Fourteen pistons on a 140 mm circle drive a hydraulic grab rotator from inside the middle ring of its drum, 400 of which are needed a year. Taking heights from the lower joint face, each piston has a 21 mm plunger whose foot travels from -0.5 to 12 mm and a 25 mm head, 8 mm long, whose underside travels from 19.5 to 32; a valve sleeve of 98 mm, at 1 to 39.5 mm, offers oil at 250 bar at a height of 15 mm. A bush of 90 mm outside diameter sits at -14.5 to 0.5 for the shaft, the base below has a 172 mm bore 12 mm deep and in its floor a 106 mm well down to -16 mm, the ring above has a 172 mm spigot 8 mm long on a joint at 55 mm, and four M16 screws on a 140 mm square pass through. On the 198 mm circle of those screws, counted anticlockwise from the middle of a side of the square, four M12 screws come down from the ring above at 0, 90, 180 and 270 degrees, four come up from the base at 22.5, 112.5, 202.5 and 292.5, and two 13 mm spring pins cross each joint at 67.5 and 247.5. A snap ring 2 mm thick, at 40.6 mm, keeps the pistons in during assembly, and oil that leaks past pistons and sleeve has to drain down to the base.

Ductile iron suits a ring full of sliding bores, and a sand casting saves much of the turning at 400 a year. Each piston gets two bores: a 25 mm guide from 34 down to 19 mm, which takes the side force on its head, and a 21 mm cylinder under that. The guides' centres stand 31.2 mm apart, so about 6 mm of iron is left between them. A 5 mm notch vents each one.

The oil has to arrive below a piston that stands at its lowest. A 6 mm port therefore slants down at 60 degrees from the valve bore and enters near -3 mm, just over the cylinder's floor at -4.5. The ports are drilled in a jig before the cylinders are bored, so no burr stays in the running surface.

The valve bore is ground, as its play is also its seal. The hub goes 11 mm into the base, and a 104 mm nose round the bush reaches to -15.5.

The part in FreeCAD (millimetres):

```python
"""Cylinder block."""

import math
import FreeCAD as App
import Part
from FreeCAD import Vector

EDGE, BREAK = 1.0, 0.5  # chamfers on outer edges, and on holes and pilots
LEAD_R, LEAD_L = 0.5, 1.4  # 20 degree lead-in for seals
PILOT_PLAY = 0.06
DRUM_D = 230
BASE_H = 37.5
BLOCK_H = 55
BLOCK_Z = BASE_H
GRAB_SQUARE = 140
GRAB_HOLE_D = 17.5
BOLT_R = GRAB_SQUARE / math.sqrt(2)
GRAB_ANGLES = (45, 135, 225, 315)
TOP_SCREW_ANGLES = (0, 90, 180, 270)
BASE_SCREW_ANGLES = (22.5, 112.5, 202.5, 292.5)
RING_PIN_ANGLES = (67.5, 247.5)
SCREW_D = 12
SCREW_CORE_D = 10.2
RING_THREAD = 25
RING_DRILL = 30
PIN_D = 13
PIN_DEPTH = 15
GLAND_DEPTH = 2
GLAND_W = 3.15
PISTONS = 14
STROKE = 12.5
TRACK_R = 70
CYLINDER_D, GUIDE_D, BALL_D = 21, 25, 22
PISTON_ANGLES = [k * 360 / PISTONS for k in range(PISTONS)]
TIMING_Z, TIMING_PORT_D, TIMING_SLANT = 52.5, 6, 60
CAM_Z = 101
VALLEY_T = 12.5
BALL_MID = -(VALLEY_T + BALL_D / 2 + STROKE / 2)
LOWER_JOURNAL_D = 85
BUSH_WALL = 2.5
LOWER_BUSH_L = 15
VALVE_D = 98
SPIGOT_D, HUB_L, HUB_GLAND_Z, NOSE_D, NOSE_L = 172, 11, -8.6, 104, 15.5
CYLINDER_TOP, GUIDE_FLOOR, CYLINDER_FLOOR = 34, 19, -4.5
BORING_STOCK, CYLINDER_RUN_OUT, GUIDE_LEAD, VENT_D = 0.5, 1.5, 0.3, 5
VALVE_FLOOR, VALVE_RELIEF, VALVE_RELIEF_W, BUSH_LIP_D = 0.5, 0.4, 1.1, 87
LOWER_BUSH_Z = VALVE_FLOOR - LOWER_BUSH_L
TIMING_PORT_L = 22
RETAINER_GROOVE_D = 175
RETAINER_GROOVE_W = 2.15
RETAINER_CLEAR = 0.6
RETAINER_Z = CAM_Z + BALL_MID + STROKE / 2 + RETAINER_CLEAR - BLOCK_Z
BLOCK_DRAIN_D, BLOCK_DRAIN_R, BLOCK_DRAIN_ANGLE, LEAK_D = 5, 56, 90, 3


def around(r, angle, z=0.0):
    """A point r out at that angle."""
    a = math.radians(angle)
    return Vector(r * math.cos(a), r * math.sin(a), z)


def circle_of(r, angles, z, down=False):
    """Places on a bolt circle, on a face that looks up or down."""
    turn = App.Rotation(Vector(1, 0, 0), 180 if down else 0)
    return [App.Placement(around(r, angle, z), turn) for angle in angles]


def turned(*outline):
    """A turned piece, from the (radius, height) corners of half its section."""
    points = [Vector(r, 0, z) for r, z in outline]
    face = Part.Face(Part.makePolygon(points + points[:1]))
    return face.revolve(Vector(0, 0, 0), Vector(0, 0, 1), 360)


def groove(r, floor, z, width):
    """The corners of a groove from z upward."""
    return [(r, z), (floor, z), (floor, z + width), (r, z + width)]


def point_of(d):
    """Length of a 118 degree drill point."""
    return d / 2 / math.tan(math.radians(59))


def bores(places, *steps, sink=BREAK, point=True, slope=45):
    """Cutters for a stepped hole into the face at each place: (diameter, depth) steps, a chamfer at its mouth, and a drill point or flat floor."""
    r = steps[0][0] / 2
    outline = [(0, 0), (r + sink, 0)]
    if sink:
        outline.append((r, -sink / math.tan(math.radians(slope))))
    for (d, depth), (next_d, _) in zip(steps, (*steps[1:], (0, 0))):
        tip = point_of(d) if point and not next_d else 0
        outline += [(d / 2, -depth), (next_d / 2, -depth - tip)]
    cutter = turned(*outline)
    return [cutter.transformed(place.toMatrix()) for place in places]


def mouth_of(start, end):
    """The start of a drilling, with z looking out of it."""
    return App.Placement(start, App.Rotation(Vector(0, 0, 1), start - end))


def drill_ways(ways):
    """Cutters for oil ways, each from its start to its end."""
    cutters = []
    for start, end, d in ways:
        cutters += bores([mouth_of(start, end)], (d, (end - start).Length), sink=0)
    return cutters


def timing_ports():
    """From the block's bore down to the foot of each cylinder."""
    ways = []
    for angle in PISTON_ANGLES:
        mouth = around(VALVE_D / 2, angle, TIMING_Z - BLOCK_Z)
        way = around(math.cos(math.radians(TIMING_SLANT)), angle, -math.sin(math.radians(TIMING_SLANT)))
        ways.append((mouth - way * TIMING_PORT_D, mouth + way * TIMING_PORT_L, TIMING_PORT_D))
    return ways


def block_drains():
    """From the floor round the guides and from under the valve sleeve, each between two cylinders, down to the gap between hub and base."""
    across = BLOCK_DRAIN_ANGLE + 180
    return [(around(BLOCK_DRAIN_R, BLOCK_DRAIN_ANGLE, CYLINDER_TOP), around(BLOCK_DRAIN_R, BLOCK_DRAIN_ANGLE, -HUB_L), BLOCK_DRAIN_D),
            (around(VALVE_D / 2 - LEAK_D, across, VALVE_FLOOR + LEAK_D - BREAK), around(BLOCK_DRAIN_R + LEAK_D, across, -HUB_L - LEAK_D / 2), LEAK_D)]


outer, hub, nose, recess = DRUM_D / 2, (SPIGOT_D - PILOT_PLAY) / 2, NOSE_D / 2, SPIGOT_D / 2
bore, bush, lip, depth = VALVE_D / 2, LOWER_JOURNAL_D / 2 + BUSH_WALL, BUSH_LIP_D / 2, GUIDE_FLOOR - CYLINDER_FLOOR
block = turned(
    (lip, -NOSE_L), (nose - BREAK, -NOSE_L), (nose, BREAK - NOSE_L), (nose, -HUB_L), (hub - BREAK, -HUB_L), (hub, BREAK - HUB_L),
    *groove(hub, recess - GLAND_DEPTH, HUB_GLAND_Z, GLAND_W), (hub, 0),
    (outer - EDGE, 0), (outer, EDGE), (outer, BLOCK_H - EDGE), (outer - EDGE, BLOCK_H),
    (recess + LEAD_R, BLOCK_H), (recess, BLOCK_H - LEAD_L), *groove(recess, RETAINER_GROOVE_D / 2, RETAINER_Z, RETAINER_GROOVE_W)[::-1], (recess, CYLINDER_TOP),
    (bore + BREAK, CYLINDER_TOP), (bore, CYLINDER_TOP - BREAK), *groove(bore, bore + VALVE_RELIEF, VALVE_FLOOR, VALVE_RELIEF_W)[:0:-1],
    (bush + BREAK, VALVE_FLOOR), (bush, VALVE_FLOOR - BREAK), (bush, LOWER_BUSH_Z), (lip, LOWER_BUSH_Z))

# Each piston's head takes its side force in a guide, which a notch vents; the cylinder lies under that
block = block.cut(bores(circle_of(TRACK_R, PISTON_ANGLES, CYLINDER_TOP),
                        (GUIDE_D, CYLINDER_TOP - GUIDE_FLOOR), sink=GUIDE_LEAD, point=False, slope=30))
block = block.cut(bores(circle_of(TRACK_R - GUIDE_D / 2, PISTON_ANGLES, CYLINDER_TOP),
                        (VENT_D, CYLINDER_TOP - GUIDE_FLOOR), sink=0, point=False)).removeSplitter()
block = block.cut(bores(circle_of(TRACK_R, PISTON_ANGLES, GUIDE_FLOOR),
                        (CYLINDER_D, depth - CYLINDER_RUN_OUT), (CYLINDER_D - BORING_STOCK, depth), point=False, slope=30))
block = block.cut(drill_ways(timing_ports() + block_drains()))
block = block.cut(bores(circle_of(BOLT_R, GRAB_ANGLES, BLOCK_H), (GRAB_HOLE_D, BLOCK_H), point=False))
block = block.cut(bores(circle_of(BOLT_R, TOP_SCREW_ANGLES, BLOCK_H) + circle_of(BOLT_R, BASE_SCREW_ANGLES, 0, down=True),
                        (SCREW_D, RING_THREAD), (SCREW_CORE_D, RING_DRILL)))
block = block.cut(bores(circle_of(BOLT_R, RING_PIN_ANGLES, BLOCK_H) + circle_of(BOLT_R, RING_PIN_ANGLES, 0, down=True),
                        (PIN_D, PIN_DEPTH)))

result = block.removeSplitter()
Part.show(result)
```
